- Carries hot compressed air from a diesel's turbocharger to its charge cooler, at 2.5 bar.
- Datum: the end of the cooler's stub; x runs toward the engine.
- The turbocharger's stub ends at x 910, 190 higher and in the same vertical plane. Both stubs are 88.9 in diameter and lie along x.
- Rubber-type hoses join the ends, each overlapping by 45. The cooler's hose needs a gap of 50 to absorb engine movement, the other a gap of 10. Their clamps are 19 wide.
- Pressure pushes each joint apart with 1.55 kN.
- Two 8 mm aluminium stays, bolted to the engine, hold it square at x 157 to 165 and x 828 to 836. Each ends in an open hollow of the pipe's radius, which is welded to the pipe's side.
- 200 a year.

The two stubs are parallel but 190 apart in height, so the pipe is a shallow S: straight, a bend of 22°, a slope, the same bend back, straight. It spans 850 between the hose gaps.

I use 88.9 × 3 tube of 6063, matching the stubs. Pressure alone stresses it with only 0.25 × 88.9 / 6 = 3.7 MPa. Both bends have a radius of 180, twice the diameter, and are made over a mandrel while the tube is soft; ageing afterwards brings it to T6. One radius means one set of bending tools.

The straights are about 174 and 144 long, so both stays sit on round, straight tube.

Friction alone should not hold 1.55 kN at a hose. Each end therefore has a rolled bead, 1.5 high and 7 from the end, and the clamp sits behind it.

The model, in CadQuery:

```python
"""Hot charge pipe. Origin: the middle of its end at the cooler, 50 along x from the brief's datum."""

import math
import cadquery as cq

FACE_X = 2760
FAN_Z = 280
CHARGE_D = 88.9
CHARGE_WALL = 3
CHARGE_BEND = 180
HUMP_GAP = 50
BEAD_H = 1.5
BEAD_W = 8
BEAD_IN = 7
PACK_X = 1030
HOT_STUB = (420, -440)
CHARGE_STUB_X = 290

# The centre line in the engine's coordinates: where it starts, where it bends and where it ends, as (x, z)
STUB_Z = FAN_Z + HOT_STUB[1]
HOT_PIPE = [(PACK_X - FACE_X + CHARGE_STUB_X + HUMP_GAP, STUB_Z), (-1180, STUB_Z), (-720, 30), (-540, 30)]


def hose_bead(centre, d=CHARGE_D):
    """A ring around the pipe that rises from the diameter d and returns to it, with a rounded crown."""
    base, crown = (d - 0.1) / 2, (d - 0.1) / 2 + BEAD_H
    return (
        cq.Workplane("XZ", origin=centre)
        .polyline([
            (-BEAD_W / 2, (d - 1) / 2),
            (-BEAD_W / 2, base),
            (-BEAD_W / 6, crown),
            (BEAD_W / 6, crown),
            (BEAD_W / 2, base),
            (BEAD_W / 2, (d - 1) / 2),
        ])
        .close()
        .revolve(360, (0, 0, 0), (1, 0, 0))
        .edges(cq.selectors.RadiusNthSelector(-1))
        .fillet(BEAD_H)
    )


way = [(x - HOT_PIPE[0][0], z - HOT_PIPE[0][1]) for x, z in HOT_PIPE]
(x1, z1), (x2, z2), (x3, z3) = way[1:]

# Both bends turn by the same angle, up and back to level
angle = math.atan2(z2 - z1, x2 - x1)
tangent = CHARGE_BEND * math.tan(angle / 2)
dx, dz = tangent * math.cos(angle), tangent * math.sin(angle)

path = (
    cq.Workplane("XZ")
    .moveTo(0, 0)
    .lineTo(x1 - tangent, z1)
    .tangentArcPoint((x1 + dx, z1 + dz), relative=False)
    .lineTo(x2 - dx, z2 - dz)
    .tangentArcPoint((x2 + tangent, z2), relative=False)
    .lineTo(x3, z3)
)

piece = (
    cq.Workplane("YZ")
    .circle(CHARGE_D / 2)
    .circle(CHARGE_D / 2 - CHARGE_WALL)
    .sweep(path)
)

for centre in ((BEAD_IN, 0, 0), (x3 - BEAD_IN, 0, z3)):
    piece = piece.union(hose_bead(centre))
    piece = piece.cut(hose_bead(centre, CHARGE_D - 2 * CHARGE_WALL))

result = piece
```
